- Closes the cable opening at the rear of a robot's cast base and carries its connections.
- Datum: the middle of the base's underside; positions are (across, up) in mm, and the top of the floor plate is at 0.
- The opening is 230 wide and reaches from 22 to 163 up. M6 threads surround it at (±124, 55), (±124, 115), (±124, 175) and (±42, 175).
- A foam gasket lies between, squeezed to 4 mm by sleeves on the screws.
- A 72-pole socket at (0, 135) needs a 150 x 50 window and M4 screws at ±85 across and ±20 up from its centre.
- An M10 air union sits at (−88, 82) and an M6 earth stud at (88, 82).
- Inside, a shelf with a 210 mm wide upturned flange hangs on M6 screws at (−90, 50), (0, 50) and (90, 50).
- People tug at the plugs; IP54; 1,000 a year.

Everything on this panel is a hole in a flat plate, so laser-cut sheet needs no tool and makes all of them in one pass. I choose 3 mm S235, stiff enough for plugs being pulled.

The outline is 271 x 180 mm with 10 mm corners. It overlaps the opening by about 20 mm at the sides and 14 mm below, and it stays 8 mm off the floor plate.

The socket's window is 151 x 51 mm, which gives half a millimetre all round. The M6 holes are 6.6 mm, the M4 holes 4.5 mm and the union's hole 10.5 mm, so a casting a little off its drilling still fits.

No base screws run along the lower edge. The shelf's upturned flange stiffens the plate there, but its tightness has to be tested. The panel is tumbled and powder-coated; serrated washers must bite through the coating at the earth stud and the shelf.

The model, in CadQuery:

```python
"""Connector panel."""

import cadquery as cq

CLEAR = {3: 3.4, 4: 4.5, 5: 5.5, 6: 6.6, 8: 9, 10: 11, 12: 13.5, 20: 22}
OIL_PORT = 10


def corners(a, b, centre=(0, 0)):
    return [(centre[0] + i * a / 2, centre[1] + j * b / 2) for i, j in ((1, 1), (-1, 1), (-1, -1), (1, -1))]


PANEL_SCREWS = [(y, z) for y in (-124, 124) for z in (55, 115, 175)] + [(-42, 175), (42, 175)]
SHEET = 3
SOCKET_AT, SOCKET_HOLE, SOCKET_SCREWS = (0, 135), (150, 50), corners(170, 40, (0, 135))
AIR_INLET = (-88, 82)
PANEL_EARTH = (88, 82)
PANEL = (271, 180, 10, (0, 98))
SHELF_SCREWS = [(y, 50) for y in (-90, 0, 90)]


def slab(w, h, corner, at=(0, 0)):
    return cq.Workplane("XY").center(*at).rect(w, h).extrude(SHEET).edges("|Z").fillet(corner)


panel = (
    slab(*PANEL)
    .faces(">Z")
    .workplane(origin=(0, 0, SHEET))
    .pushPoints([*PANEL_SCREWS, *SHELF_SCREWS, PANEL_EARTH])
    .hole(CLEAR[6])
    .faces(">Z")
    .workplane(origin=(0, 0, SHEET))
    .pushPoints(SOCKET_SCREWS)
    .hole(CLEAR[4])
    .faces(">Z")
    .workplane(origin=(0, 0, SHEET))
    .pushPoints([AIR_INLET])
    .hole(OIL_PORT + 0.5)
    .cut(slab(SOCKET_HOLE[0] + 1, SOCKET_HOLE[1] + 1, 3, SOCKET_AT))
)

result = panel
```
